Hold-down rails keep light trays on the belt while jets push from below. Each zone's set hangs on two cross bars, and every bar end is clamped to an upright, which is the part to design.

Heights are from its foot, which stands on the upper edge of a 4 mm rib that runs across the machine. At 418.5 mm it meets the underside of a 40 mm roof rail, 712 to 752 mm from the machine's middle, and it helps to support this rail.

The bar's end face lies 715 mm from the middle, with an M8 thread in it. The screw goes in from outside, where the side doors' lips hang at 753 mm. The bar's axis must be adjustable from 105 to 310 mm, without steps.

A set weighs 12 kg on four uprights. A jammed 25 kg pallet may push one upright with 125 N along the belt. Hot alkaline spray; 480 a year.

The upright has to let an M8 screw travel 205 mm and resist a push along the belt. A flat strip of stainless 304, 40 × 5 mm, laser-cut with one long slot, does both. It is 418.5 mm long and welded to the rib below and the roof rail above.

The 40 mm side lies along the belt, so the strip is stiff against a jammed pallet. Even if one strip takes the whole 125 N at mid-height, the moment is 125 × 418.5 / 4 = 13,100 N mm. The slot leaves two legs of 15.75 × 5 mm, with their middles 24.25 mm apart. Between the screw and a slot end, about 106.5 mm, each leg carries 31.25 N and bends by itself with 31.25 × 106.5 / 2 = 1,660 N mm, which is 8 MPa on its 207 mm³. The other 13,100 − 2 × 1,660 = 9,780 N mm pull one leg and press the other with 403 N, which adds 5 MPa. Together that is 13 MPa, and 304 yields at about 200 MPa.

The same position turns the flat face to the bar's end, and the screw clamps the strip between its washer and the bar at any height.

The slot is 8.5 mm wide and runs from 101 to 314 mm, so its ends stop the screw at the two limits. The strip's outer face lies at 720 mm, which leaves 33 mm to the door's lip for washer and screw head.

The part in build123d (millimetres):

```python
"""Adjusting strip. Stands on a rib, with a slot for the hold-down's screw."""

from build123d import *

T = 1.5  # roof sheet, which lies on the roof rail
TABLE_Z = 1000
ROOF_Z = 1460
ROOF_TUBE = 40
EAVE_Z = ROOF_Z - T - ROOF_TUBE
STRIP_T = 5
STRIP_W = 40
STRIP_SLOT = 8.5
HOLD_Z = 1240
HOLD_RANGE = (-135, 70)


def along(x=0):
    """The plane at x, with y and z as its own axes."""
    return Plane.YZ.offset(x)


def slab(x0, x1, y0, y1, z0, z1, mode=Mode.ADD):
    with Locations(((x0 + x1) / 2, (y0 + y1) / 2, (z0 + z1) / 2)):
        Box(abs(x1 - x0), abs(y1 - y0), abs(z1 - z0), mode=mode)


def slots(plane, length, w, depth, at, turn=0):
    """Length is from centre to centre."""
    with BuildSketch(plane) as s:
        with Locations(*at):
            SlotCenterToCenter(length, w, rotation=turn)
    extrude(s.sketch, amount=depth, dir=plane.z_dir, mode=Mode.SUBTRACT)


low, high = HOLD_RANGE
with BuildPart() as p:
    slab(-STRIP_T / 2, STRIP_T / 2, -STRIP_W / 2, STRIP_W / 2, 0, EAVE_Z - TABLE_Z)
    slots(along(-STRIP_T / 2), high - low + 8 - STRIP_SLOT, STRIP_SLOT, STRIP_T, [(0, HOLD_Z + (low + high) / 2 - TABLE_Z)], 90)

result = p.part
```
